A crank pivots on a thin sliding strip, and this stud ties the pivot's parts to it. Quantity: 150 a year.

Work from the strip's underside, which runs 0.03 mm above a fixed floor, so nothing may stand below it. The strip is 4.2 mm thick, with a 5 mm hole. Round the hole, on the underside, is a slot 6.35 mm wide, 11.5 mm long and 1.4 mm deep. On top of the strip stands a hardened spacer with a 5 mm bore: a flange 4.5 mm high, then a thin-walled journal 6.7 mm high. A washer follows, 2.5 mm thick at its 5.1 mm bore, and then a 10-32 lock nut 6.35 mm high. The lock nut drags as it is tightened, and there's no access to the underside afterwards.

The crank loads the journal with up to 820 N sideways, reversing, and the spacer must not shift.

Friction under the nut can't be trusted to hold a reversing 820 N, so the stud itself locates the spacer. Its seat is 5.02 mm across, a press fit in both strip and flange. The seat is 6.5 mm long: 2.8 mm in the strip and 3.7 mm in the flange. It ends 0.8 mm below the journal, because a press fit there would swell the thin wall. Shear is 820 / 19.8 mm² = 41 MPa.

The head is 8 mm across and 1.2 mm thick, so it lies 0.2 mm inside the strip's underside. Two flats, 6.2 mm apart, fit the slot and stop the stud turning while the lock nut is run down.

From under the head the stud is 23 mm long, which just fills the nut. It is turned and threaded from prehardened 42CrMo4 rod, so there is no heat treatment after the thread, and the flats are milled.

CAD program (FreeCAD, mm):

```python
"""Pivot stud. Z = 0 is the head's bearing face, on the slot's floor, 1.4 mm above the strip's underside; the thread points up."""

import FreeCAD as App
import Part
from FreeCAD import Vector

PRESS = 0.02  # interference of press fits
MOUTH = 0.3  # chamfer at holes, shaft ends and edges
NO_10_D = 4.826
STUD_HOLE, STUD_HEAD_D, STUD_HEAD_H, STUD_FLATS = 5, 8, 1.2, 6.2
STUD_SEAT_D = STUD_HOLE + PRESS  # pressed into the slide and the spacer's flange, so that the reversing load can't shift the spacer
STUD_SEAT_L, STUD_LEAD_L = 6.5, 0.5  # the seat ends below the journal, which must not swell
STUD_L = 23


def turned(points):
    """A half section (radius, height), revolved about Z."""
    section = Part.makePolygon([Vector(r, 0, z) for r, z in points + points[:1]])
    return Part.Face(section).revolve(Vector(0, 0, 0), Vector(0, 0, 1), 360)


head, seat, thread = STUD_HEAD_D / 2, STUD_SEAT_D / 2, NO_10_D / 2
stud = turned([(0, -STUD_HEAD_H), (head, -STUD_HEAD_H), (head, 0), (seat, 0), (seat, STUD_SEAT_L),
               (thread, STUD_SEAT_L + STUD_LEAD_L), (thread, STUD_L - 2 * MOUTH),
               (thread - 2 * MOUTH, STUD_L), (0, STUD_L)])
for x in (-STUD_FLATS / 2 - head, STUD_FLATS / 2):
    stud = stud.cut(Part.makeBox(head, STUD_HEAD_D, STUD_HEAD_H, Vector(x, -STUD_HEAD_D / 2, -STUD_HEAD_H)))

result = stud
Part.show(result)
```
